- Job: lead two cable bundles, 25 and 14 mm thick, up through the swing gear of a robot, and keep the gear's oil away from them.
- All heights are from the underside of the base's neck, upward.
- A 6.35 mm mounting plate lies against that face from below; its hole is 120.2 mm.
- At 135 mm an O-ring seals round the tube, in a bore of 120.12 mm.
- From 259 to 266.5 mm a lip seal for a 120 mm shaft turns round it at up to 75°/s, half a turn either way. The tube stands still.
- A collar round it ends at 273 mm; the tube must rise above that.
- The tube is pushed in from below, through both seals.
- Rubber edge bushings go into both ends.
- Quantity: 600 a year.

Both seals ask for 120 mm outside, so only wall, length and surface are free. Steel tube sawn to 283 mm needs little work. Its 4.44 mm wall leaves a 111 mm bore, in which the bundles have room to twist.

The tube starts 8 mm below the datum and so stands 1.65 mm proud of the mounting plate, which gives the weld an edge. It ends at 275 mm, 2 mm above the collar.

The top enters the lip seal against its lip, so the last 8 mm are turned to a cone that is 3 mm smaller in radius. The cone begins 0.5 mm above the seal, and the lip runs on the full cylinder. The speed there is only 0.08 m/s, but oil must not pass, so the outside is ground. Hard chrome follows after welding, so that heat does not spoil it.

The model, in CadQuery:

```python
"""Guide tube. Its foot is z = 0, 8 below the underside of the base's neck; NECK_CEILING and COLLAR_TOP are heights above the underside of the base's feet."""

import cadquery as cq

SEALS = {"Tube seal": (200, 230, 15), "Hub seal": (100, 120, 12), "Rod seal": (63.5, 76.2, 8), "Centre seal": (120, 140, 7.5)}  # shaft, bore, width
SEAL_CONE = (3, 8)  # depth and length of the DIN 3760 lead-in on a shaft that enters its seal against the lip
NECK_CEILING = 168
COLLAR_TOP = 441
GUIDE_TUBE_D, GUIDE_TUBE_FOOT, GUIDE_TUBE_TOP = SEALS["Centre seal"][0], NECK_CEILING - 8, COLLAR_TOP + 2

GUIDE_TUBE_WALL, GUIDE_TUBE_LENGTH = 4.44, GUIDE_TUBE_TOP - GUIDE_TUBE_FOOT

r, top = GUIDE_TUBE_D / 2, GUIDE_TUBE_LENGTH

result = (
    cq.Workplane("XZ")
    .polyline([(r - GUIDE_TUBE_WALL, 0), (r, 0), (r, top - SEAL_CONE[1]), (r - SEAL_CONE[0], top), (r - GUIDE_TUBE_WALL, top)])
    .close()
    .revolve(360, (0, 0), (0, 1))
)
```
